- Left hand of a friendly life-size figure, held out with the palm up. It doesn't move at the wrist.
- Datum: the wrist's end face; z toward the fingers, x toward the palm's side.
- The forearm ends in a 34 mm circle. It has a socket 22.3 mm across and 22 mm long, open to the hollow forearm behind it, with a flat 8.65 mm from the centre on the +x side. The joint is bonded for good.
- Chance load: 0.5 kg on the palm, 60 mm from the wrist. Someone may also lean there with 200 N.
- Visitors, children among them, will take hold of it: no edges, nothing to pinch.
- The other hand is close by; stay within 150 mm of the wrist.
- The arm's motor lifts it, so keep it light.
- One left hand a year.

A smooth mitten with a small thumb has no gaps between fingers to pinch or snap, and still reads as a hand. As one free-form piece it is printed in nylon powder.

It is 120 mm long and 58 mm across the palm, and starts at the wrist with the forearm's 34 mm circle, so the skin runs on without a step. The thumb tapers from about 15 mm at the palm to 11 mm and blends into the palm with a 6 mm radius.

The plug is 22 mm across and 20 mm long. Its flat sets the palm upward while the glue cures, and 0.15 mm a side is left for the bond. A lean of 200 N at 60 mm is 12 N m. On the plug's section modulus of about 850 mm³, with bore and flat taken off, that is 14 MPa, well within nylon.

To save weight the hand is hollow, with walls of about 4 mm. A 10 mm bore through the plug lets the loose powder out.

The part in build123d (millimetres):

```python
"""Left hand."""

import functools
import math
from itertools import accumulate
from build123d import *

HAND = ((0, 17, 17, 2, 0, 0), (12, 19.5, 21, 2, 2, -1), (32, 21, 26, 2.1, 3, -2), (60, 21.5, 29, 2.1, 4, -4), (86, 20.5, 28, 2.1, 8.5, -8),
        (105, 17, 22, 2, 15, -11), (116, 10, 13, 2, 19, -13), (119, 5, 6.5, 2, 20, -14), (120, 1, 1, 2, 20, -14))  # from the wrist; x is the palm's side
WALL = 3  # printed shells
WRIST_PLUG_D = 22
WRIST_PLUG_L = 20
KEY = 2.5
THUMB_ROOT, THUMB_TIP, THUMB_D, THUMB_BLEND = (4, -11, 21), (19, -37, 22), (17, 11), 6
LOW = (Align.CENTER, Align.CENTER, Align.MIN)


def between(rows, z):
    """The row at height z, on a curve through the given rows that never overshoots them."""
    rates = [[(v - u) / (b[0] - a[0]) for u, v in zip(a, b)] for a, b in zip(rows, rows[1:])]
    slopes = [rates[0], *([2 * p * q / (p + q) if p * q > 0 else 0 for p, q in zip(a, b)] for a, b in zip(rates, rates[1:])), rates[-1]]
    k = min(max(sum(row[0] <= z for row in rows) - 1, 0), len(rows) - 2)
    h = rows[k + 1][0] - rows[k][0]
    t = min(max((z - rows[k][0]) / h, 0), 1)
    past = z - rows[k][0] - t * h
    return [(1 + 2 * t) * (1 - t) ** 2 * a + t * (1 - t) ** 2 * h * p + t * t * (3 - 2 * t) * b + t * t * (t - 1) * h * q + past * (b - a) / h
            for a, b, p, q in zip(rows[k], rows[k + 1], slopes[k], slopes[k + 1])]


def row_at(rows, z, inset=0):
    """The same, so far under the skin."""
    (_, a, b, *rest), low, high = between(rows, z), between(rows, z - 1), between(rows, z + 1)
    return [z, a - inset * math.hypot(1, (high[1] - low[1]) / 2), b - inset * math.hypot(1, (high[2] - low[2]) / 2), *rest]


def oval(z, a, b, n=2, x=0, y=0):
    turns = [math.tau * (k / 32 + 0.25) for k in range(32)]
    full = [(abs(math.cos(t)) ** n + abs(math.sin(t)) ** n) ** (-1 / n) for t in turns]
    points = [Vector(x + a * r * math.cos(t), y + b * r * math.sin(t), z) for t, r in zip(turns, full)]
    return Wire([Edge.make_spline(points, periodic=True, parameters=list(range(33)))])


def spaced(rows, z0, z1, inset, count):
    """Rows at even steps along the skin."""
    fine = [row_at(rows, z0 + (z1 - z0) * k / 400, inset) for k in range(401)]
    run = [0, *accumulate(math.dist(p[:3], q[:3]) for p, q in zip(fine, fine[1:]))]
    return [fine[min(range(401), key=lambda i: abs(run[i] - run[-1] * k / (count - 1)))] for k in range(count)]


@functools.cache
def body(rows, z0, z1, inset=0, count=2):
    """The solid under the skin between two heights."""
    return Solid.make_loft([oval(*row) for row in spaced(rows, z0, z1, inset, count)])


def level(z):
    return Plane.XY.offset(z)


def rod(plane, points, d, length):
    """Round bosses or holes from a plane along its z (back from it, if the length is negative)."""
    return [Solid.make_cylinder(d / 2, abs(length), Plane(plane.from_local_coords((*p, min(length, 0))), plane.x_dir, plane.z_dir)) for p in points]


def keyed(plane, d, length, play=0, flat=KEY):
    """A plug with a flat on its +x side and a lead-in, or with play its socket."""
    with BuildPart() as part:
        with BuildSketch(plane):
            Circle(d / 2 + play)
            with Locations((d / 2 - flat + play, 0)):
                Rectangle(d, d, align=(Align.MIN, Align.CENTER), mode=Mode.SUBTRACT)
        extrude(amount=length)
        if not play:
            chamfer(part.faces().sort_by(Axis(plane.origin, plane.z_dir * length))[-1].edges(), 0.8)
    return part.part


@functools.cache
def make_left_hand():
    root, tip, plug = Vector(THUMB_ROOT), Vector(THUMB_TIP), keyed(level(0), WRIST_PLUG_D, -WRIST_PLUG_L)
    with BuildPart() as thumb:
        Cone(THUMB_D[0] / 2, THUMB_D[1] / 2, (tip - root).length + THUMB_D[1] / 2, align=LOW)
        fillet(thumb.faces().sort_by(Axis.Z)[-1].edges(), THUMB_D[1] / 2 - 0.5)
    with BuildPart() as part:
        add(body(HAND, 0, HAND[-1][0], 0, 26))
        add(Plane(root, z_dir=tip - root) * thumb.part)
        fillet(part.faces().filter_by(GeomType.CONE).edges().filter_by(GeomType.BSPLINE), THUMB_BLEND)
        add(plug)
        add(body(HAND, 8, HAND[-1][0] - 18, WALL + 1, 8), mode=Mode.SUBTRACT)
        add(rod(level(-WRIST_PLUG_L), [(0, 0)], WRIST_PLUG_D - 12, WRIST_PLUG_L + 12), mode=Mode.SUBTRACT)
    return part.part


result = make_left_hand()
```
